If someone opens the clamp of a robot's tool changer too early, this sprung latch must still hold the tool. It pivots in a slot of the changer's body. Origin at the pivot pin, x toward the tool's recess, y toward the robot.

- Pin 3 mm; slot 4.3 wide, with its roof at y = 3.5.
- The tool plate slides in toward +x, its top face at y = −3.5. Its recess spans x = 9.1 to 17.6, is 7.6 wide and reaches y = −6.5.
- The tool leaves toward −x. A pull of 100 N must not free it.
- A spring of 4 mm diameter pushes down at x = 10 with about 6 N.
- The body's rim is at x = −8.3; a finger beyond it releases the latch.
- It must snap in by itself and swing no more than 10 degrees.
- Grinding dust; 300 a year.

A flat lever does the whole job, so it is laser cut from 4 mm 304 stainless, which leaves 0.15 mm on each side in the slot. The eye is then drilled and reamed to 3.06, because a cut hole would be too rough for a pivot.

The tooth reaches 2.4 mm into the recess. Its holding face leans back 10 degrees, which lets the toe swing out about 0.35 mm clear of the recess's edge. The lean is small enough that a pull still acts about 0.5 mm on the closing side of the pin, so it draws the tooth in. At the root, 100 N over 5.7 × 4 mm is 4.4 MPa.

A 30 degree ramp on the other side lets the arriving plate lift the tooth. The tail runs to x = −15.5, 7 mm beyond the rim, for the finger. Tail and back each meet the slot's roof at one end of the swing, so no separate stops are needed.

The model, in OpenSCAD:

```openscad
// Catch.

$fn = 96;
eps = 0.01;

CEILING = 12;
PIN_PLAY = 0.03;
CATCH_T = 4;
CATCH_ROOF = 5;
CATCH_PIN = 3;
CATCH_PIVOT = [-31.5, -8.5];
CATCH_TAIL = 15.5;
CATCH_REACH = 17;
CATCH_BITE = 2.4;
CATCH_LAND = 1.1;
CATCH_RAMP = 30;
CATCH_LIFT = 10;
CATCH_RELIEF = 10;  // the tooth's face leans back, so that its toe swings clear of the recess's edge
CATCH_SPRING_ARM = 10;

function xy(p) = [p[0], p[1]];
function unit(v) = v / norm(v);

// The arc of radius r that rounds corner p between its neighbours a and b.
function rounded(a, p, b, r) =
    let (
        u = unit(a - p),
        v = unit(b - p),
        half = acos(u * v) / 2,
        centre = p + unit(u + v) * r / sin(half),
        start = p + u * r / tan(half) - centre,
        from = atan2(start[1], start[0]),
        sweep = sign(u[1] * v[0] - u[0] * v[1]) * (180 - 2 * half),
        steps = ceil(abs(sweep) * $fn / 360)
    )
    [for (i = [0 : steps]) centre + r * [cos(from + sweep * i / steps), sin(from + sweep * i / steps)]];

// A closed outline through [x, y]. A third number rounds that corner to that radius.
module outline(points) {
    n = len(points);
    polygon([
        for (i = [0 : n - 1])
            let (p = points[i])
            each len(p) > 2
                ? rounded(xy(points[(i + n - 1) % n]), xy(p), xy(points[(i + 1) % n]), p[2])
                : [p]
    ]);
}

CATCH_EYE = -CATCH_ROOF - CATCH_PIVOT[1];  // the tail rests against the roof; the back meets it when the tooth is lifted
CATCH_BACK = (CATCH_EYE - CATCH_REACH * sin(CATCH_LIFT)) / cos(CATCH_LIFT);

// About its pin, x toward the tooth. A pull on the tool draws the tooth deeper; its ramp lets the tool in.
module catch_outline() {
    under = -CEILING - CATCH_PIVOT[1];
    toe = CATCH_REACH - CATCH_BITE * tan(CATCH_RELIEF);
    belly = under + 0.3;
    tip = under - CATCH_BITE;
    heel = toe - CATCH_LAND;
    ramp = heel - (belly - tip) / tan(CATCH_RAMP);
    outline([
        [-CATCH_TAIL, CATCH_EYE, 1],
        [-CATCH_TAIL, -0.2, 1],
        [-1, belly, 3],
        [ramp, belly],
        [heel, tip],
        [toe, tip],
        [CATCH_REACH, under],
        [CATCH_REACH, CATCH_BACK],
        [CATCH_SPRING_ARM - 3, CATCH_BACK],
        [2.5, CATCH_EYE - 0.6, 3],
        [-1, CATCH_EYE]
    ]);
}

module catch() {
    difference() {
        linear_extrude(CATCH_T) catch_outline();
        translate([0, 0, -eps])
            cylinder(d = CATCH_PIN + 2 * PIN_PLAY, h = CATCH_T + 2 * eps);
    }
}

catch();
```
